Eight 0.25 mm fibres pass loosely through this part, which ties the cable round them to a transceiver housing against twist and a 90 N pull. The housing gives a hexagon seat 6.55 mm across flats and 1.4 long, closed in front but for the fibres' passage, whose rear face is the datum, and behind it a 4.6 mm bore 3.2 long, in which a conductive O-ring of 3 mm inside diameter and 1 mm cord must seal against radio leakage. Further back, a copper tube of 3.5 mm bore and 8.5 length is crimped over the cable's aramid yarn and 3 mm jacket, and needs a stop 1.9 behind the datum; 100,000 are wanted a year.

One turned part can do all of this, so I use free-cutting brass C360 from 6.35 mm hexagon bar. The bar's own flats become the flange, 1.2 mm thick, which stops both pull and twist without milling.

Behind it is a gland 1.3 mm wide on a 3 mm diameter. In the 4.6 mm bore the O-ring has 0.8 mm of height, a squeeze of 20 %. A 3.8 mm collar closes the gland and stops the 3.5 mm tube.

The yarn is crimped on a 3 mm barrel, 4.3 long, with two grooves 0.15 mm deep for it to be pressed into. A 2.3 mm tail, 4.2 long, goes inside the jacket.

The bore is 1.6 mm, so spare fibre can slip back into the cable, and its mouth at the flange is countersunk to spare the fibres an edge. They also cross the edge at the tail's end, which a plain bore would leave sharp, so it has a 0.1 mm chamfer inside, to be free of burrs, which leaves half of the 0.2 mm wide end face. Even with all 90 N at a groove, the stress is 90/3.7 = 24 MPa. The grip of the crimp itself has to be tested.

The part in FreeCAD (millimetres):

```python
"""Cable anchor. Along z from the flange's front face, with the datum, the seat's rear face, at z = 1.2: hexagon flange, gland for the O-ring, collar that stops the copper tube, grooved barrel for the yarn, and a tail that goes into the jacket."""

import math

import FreeCAD as App
import Part
from FreeCAD import Vector

ANCHOR_HEX = 6.35
ANCHOR_FLANGE_L = 1.2
ANCHOR_BORE = 1.6
ANCHOR_MOUTH = 0.4
ANCHOR_CHAMFER = 0.15
ANCHOR_BREAK = 0.1  # inside the tail's end, free of burrs: the fibres cross this edge
GLAND_W = 1.3
COLLAR_D = 3.8
COLLAR_L = 0.6
BARREL_D, BARREL_L, TAIL_D, TAIL_L = 3, 4.3, 2.3, 4.2
GROOVES, GROOVE_W, GROOVE_D = (0.9, 2.5), 0.7, 2.7  # measured from the collar
BARREL_Z, RING_L = ANCHOR_FLANGE_L + GLAND_W + COLLAR_L, BARREL_L + TAIL_L
ANCHOR_L = BARREL_Z + RING_L

hex_r = ANCHOR_HEX / 2 / math.cos(math.pi / 6)
corners = [
    Vector(hex_r * math.cos(i * math.pi / 3), hex_r * math.sin(i * math.pi / 3), 0)
    for i in range(6)
]
hexagon = Part.Face(Part.makePolygon(corners + corners[:1]))
anchor = hexagon.extrude(Vector(0, 0, ANCHOR_FLANGE_L))
for d, length in ((BARREL_D, BARREL_Z + BARREL_L), (TAIL_D, ANCHOR_L)):
    rod = Part.makeCylinder(d / 2, length)
    end = [e for e in rod.Edges if e.BoundBox.ZMin > length - 0.01]
    anchor = anchor.fuse(rod.makeChamfer(ANCHOR_CHAMFER, end))
anchor = anchor.fuse(
    Part.makeCylinder(COLLAR_D / 2, COLLAR_L, Vector(0, 0, BARREL_Z - COLLAR_L))
).removeSplitter()
for z in GROOVES:
    base = Vector(0, 0, BARREL_Z + z)
    groove = Part.makeCylinder(BARREL_D, GROOVE_W, base).cut(
        Part.makeCylinder(GROOVE_D / 2, GROOVE_W, base)
    )
    anchor = anchor.cut(groove)
# The fibres run loose through the bore, so any spare length slips back into the cable
bore_r = ANCHOR_BORE / 2
anchor = anchor.cut(Part.makeCylinder(bore_r, ANCHOR_L))
anchor = anchor.cut(Part.makeCone(bore_r + ANCHOR_MOUTH, bore_r, ANCHOR_MOUTH))
anchor = anchor.cut(
    Part.makeCone(
        bore_r, bore_r + ANCHOR_BREAK, ANCHOR_BREAK, Vector(0, 0, ANCHOR_L - ANCHOR_BREAK)
    )
)

result = anchor.removeSplitter()
Part.show(result)
```
